A cantilever tool box has four shallow trays, and this is the floor and two long sides of one. End panels close it, with flanges round its outside: their inner faces are 96.4 mm apart, 0.8 mm above the tray's underside at the bottom and 48.2 mm above it at the top. The part may reach 248.2 mm either way from mid-length.

Each tray holds 1.5 kg of small tools, 3 kg in a proof lift. It needs 40 mm of clear depth and a mouth at least 75 mm wide for a hand. Another tray or a lid sits directly above, so nothing may stand higher than the end panels, 49 mm up. Expect damp and oily hands. We need 200,000 a year.

At 200,000 a year the piece should be as plain as possible: a flat floor, two walls and two inward rims in 0.6 mm DC01. It is parted from coil, folded, and powder coated after its ends are welded on. With one section along the whole 496.4 mm, it needs no corner forming.

The rims are 7 mm wide. They stiffen the top edges of the walls and leave a mouth of 82 mm. A lip turned down would add two bends, and these walls are only 47 mm tall. The price is strength against a careless push: I estimate that a rim begins to yield at about 45 N sideways at mid-length, which should be tested.

Clear depth under the rims is 46 mm. All four bends have a 1 mm inside radius.

Both long edges of the strip are deburred and their corners rounded to 0.2 mm before it is folded. Left square-cut, the 0.6 mm edges of the rims could cut a hand in the mouth, and powder thins over a sharp edge.

CAD program (FreeCAD, mm):

```python
"""Tray body."""

import FreeCAD as App
import Part
from FreeCAD import Vector

LENGTH = 500
TRAY_W, TRAY_H = 98, 49
SHEET, END_T, BEND_R = 0.6, 0.8, 1  # the end panels carry the pivots and are thicker
RIM = 7
EDGE_R = 0.2  # the strip's long edges are deburred and rounded before folding
END_FOLD = BEND_R + END_T
WALL_L = LENGTH - 2 * END_FOLD


def rounded_bar(half_width, z_min, z_max, radius):
    """Bar along Y with its four long edges rounded."""
    bar = Part.makeBox(
        2 * half_width, WALL_L, z_max - z_min, Vector(-half_width, -WALL_L / 2, z_min)
    )
    long_edges = [e for e in bar.Edges if e.BoundBox.YLength > WALL_L / 2]
    return bar.makeFillet(radius, long_edges)


def make_body(width, height):
    """Floor, long walls and their rims."""
    side = width / 2 - END_T
    outer = rounded_bar(side, END_T, height - END_T, BEND_R + SHEET)
    inner = rounded_bar(side - SHEET, END_T + SHEET, height - END_T - SHEET, BEND_R)
    # the open top between the rims
    opening = Part.makeBox(
        2 * (side - RIM), LENGTH, height, Vector(RIM - side, -LENGTH / 2, height / 2)
    )
    body = outer.cut(inner).cut(opening)
    # the rims' free edges, which a hand meets in the mouth
    rim_edges = [
        e
        for e in body.Edges
        if abs(e.CenterOfMass.x) < side - RIM + EDGE_R
        and abs(e.CenterOfMass.y) < 1
        and e.CenterOfMass.z > height / 2
    ]
    return body.makeFillet(EDGE_R, rim_edges)


result = make_body(TRAY_W, TRAY_H)
Part.show(result)
```
